Two 6003 bearings inside a track roller need something between their inner rings, so that one end bolt can clamp the lot. The facing sides of the rings are 90 mm apart. The axle through them is 16.98 mm in diameter. Each inner ring's face is 22.8 mm across, and the bearing's seal starts just outside that. The roller turns around the piece with a 25 mm bore. The clamping bolt pulls with about 27 kN. The bearings are sealed, but damp gets in between them. Quantity is 240 a year, and length matters most, since it alone sets the bearings apart.

It is a tube in compression. The ends may only touch the inner rings, so they are 22 mm across for 4 mm; a full 24 mm end would rub the seals. The body between is 24 mm and leaves 0.5 mm all round in the turning roller. The 17.2 mm bore slips over the axle.

With 0.2 mm chamfers, each end face runs from 17.6 to 21.6 mm, an area of 123 mm². At 27 kN that is 219 MPa. Mild steel would be close to yielding and would lose the bolt's tension, so it is C45.

It is turned from tube, and both ends are faced to bring the length to 90 mm. Zinc plating keeps rust off.

The model, in OpenSCAD:

```openscad
// Roller spacer.

$fn = 96;

DISC_OUT = 55;

end = DISC_OUT - 10;
end_d = 22;
body_d = 24;
bore_d = 17.2;
step = 4;    // length of the narrower part at each end
edge = 0.2;  // chamfer

// Half section of a turned ring, centred on z = 0, with all corners chamfered.
module ring_section(outside, inside, length) {
    r = outside / 2;
    b = inside / 2;
    z = length / 2;
    polygon([
        [b + edge, -z], [r - edge, -z],
        [r, edge - z], [r, z - edge],
        [r - edge, z], [b + edge, z],
        [b, z - edge], [b, edge - z]
    ]);
}

module roller_spacer() {
    rotate_extrude()
        union() {
            ring_section(end_d, bore_d, 2 * end);
            ring_section(body_d, bore_d, 2 * (end - step));
        }
}

roller_spacer();
```
